- Tells a machine axis where home is, by entering a slotted light switch as the carriage arrives.
- Carriage underside: flat, with two M3 threads 9 apart along the travel, 10.5 to one side of the slot's middle plane.
- Switch, fixed below: top 5.5 under the carriage; slot 5 wide and 13.5 deep, along the travel; body 7 long and 13 wide.
- No load but the carriage's starts and stops. Indoors, beside greased rails.
- Wanted: 1,200 a year, four for each robot.

An opaque vane on a foot is all this needs: 1.5 mm galvanised sheet, laser-cut and folded once, with no coating to follow.

The vane hangs 17 mm below the carriage. It enters the slot by 11.5 and stays 2 mm off its floor. The fold puts the sheet's middle on the slot's middle plane, which leaves 1.75 mm on each side for bending scatter and the play in the 3.4 mm holes. At 16 mm long, the vane more than covers the 7 mm switch.

The foot reaches 15.5 mm to the side, past the screws at 10.5. There their heads lie outside the switch's body, which is 6.5 to each side.

The part in build123d (millimetres):

```python
"""Home flag."""

import math
from functools import cache
from typing import NamedTuple
from build123d import *

UP = (0, 0, 1)
PITCH = {3: 0.5, 4: 0.7, 5: 0.8, 6: 1, 8: 1.25}
CLEARANCE = {3: 3.4, 4: 4.5, 5: 5.5, 6: 6.6, 8: 9}
COUNTERBORE = {3: (6, 3.5), 4: (8, 4.5), 5: (9.5, 5.5)}
LEAD_IN = 0.3
SHEET = 1.5
FLAG_L, FLAG_H, FLAG_FOOT, FLAG_SCREWS = 16, 17, 15.5, ((-4.5, -10.5), (4.5, -10.5))


class Bore(NamedTuple):
    """A drilled hole: plain, tap or ream. sink is a counterbore's diameter and depth."""

    kind: str
    at: tuple
    along: tuple
    d: float
    depth: float
    blind: bool = False
    sink: tuple = (0, 0)
    fine: float = 0

    @property
    def pitch(self):
        return self.fine or PITCH.get(self.d, 0)

    @property
    def pilot(self):
        """Diameter and depth of the drill that goes first."""
        if self.kind == "tap":
            return round(self.d - self.pitch + 0.01, 1), self.depth + 3 * self.pitch * self.blind
        if self.kind == "ream":
            return round(self.d - 0.2, 1), self.depth + 0.2 * self.blind
        return self.d, self.depth


def clear(size, along, depth, points, sunk=False):
    """sunk is True for the usual counterbore, or its depth."""
    sink = COUNTERBORE[size] if sunk is True else (COUNTERBORE[size][0], sunk) if sunk else (0, 0)
    return [Bore("plain", p, along, CLEARANCE[size], depth, False, sink) for p in points]


def level(z, points):
    return [(x, y, z) for x, y in points]


def facing(at, way):
    return Location(Plane(origin=at, z_dir=way))


@cache
def revolved(*outline):
    """A round body about z, from its half outline (r, z)."""
    with BuildPart() as body:
        with BuildSketch(Plane.XZ):
            Polygon(*outline, align=None)
        revolve(axis=Axis.Z)
    return body.part


def hollow(bore):
    """The room that a bore takes, from its mouth at z = 0 downward."""
    r, (pilot_d, pilot_depth) = bore.d / 2, bore.pilot
    if bore.sink[0]:
        mouth = [(bore.sink[0] / 2, 0), (bore.sink[0] / 2, -bore.sink[1]), (r, -bore.sink[1])]
    else:
        mouth = [(r, 0)] if bore.kind == "plain" else [(r + LEAD_IN, 0), (r, -LEAD_IN)]
    point = pilot_d / 2 / math.tan(math.radians(59))
    floor = [(pilot_d / 2, -bore.depth), (pilot_d / 2, -pilot_depth), (0, -pilot_depth - point)] if bore.blind else [(0, -bore.depth)]
    return revolved((0, 0), *mouth, (r, -bore.depth), *floor)


def drill(*patterns):
    add([facing(b.at, -Vector(b.along)) * hollow(b) for bores in patterns for b in bores], mode=Mode.SUBTRACT)


def rounded(plane, *corners):
    """A sketch through corners (u, v) or (u, v, radius)."""
    with BuildSketch(plane) as sketch:
        Polygon(*[c[:2] for c in corners], align=None)
        for u, v, radius in (c for c in corners if len(c) > 2):
            fillet(sketch.vertices().sort_by_distance((u, v, 0))[0], radius)
    return sketch.sketch


def inset(line, depth):
    """The line moved to its right by depth, with mitred corners."""
    points = [Vector(*p) for p in line]
    normals = [(b - a).normalized().cross(Vector(UP)) for a, b in zip(points, points[1:])]
    moved = [p + (m + n) * (depth / (1 + m.dot(n))) for p, m, n in zip(points, [normals[0], *normals], [*normals, normals[-1]])]
    return [(p.X, p.Y) for p in moved]


def folded(plane, outside, t=SHEET):
    """The section of a bent sheet from its outer line, which turns right at each bend."""
    inside = inset(outside, t)
    return rounded(plane, outside[0], *[(*p, 2 * t) for p in outside[1:-1]], outside[-1], inside[-1], *[(*p, t) for p in inside[-2:0:-1]], inside[0])


FLAG_HOLES = clear(3, UP, SHEET, level(-SHEET, FLAG_SCREWS))


@cache
def make_home_flag():
    with BuildPart() as flag:
        extrude(folded(Plane.YZ, ((-FLAG_FOOT, 0), (SHEET / 2, 0), (SHEET / 2, -FLAG_H))), amount=FLAG_L / 2, both=True)
        drill(FLAG_HOLES)
    return flag.part


result = make_home_flag()
```
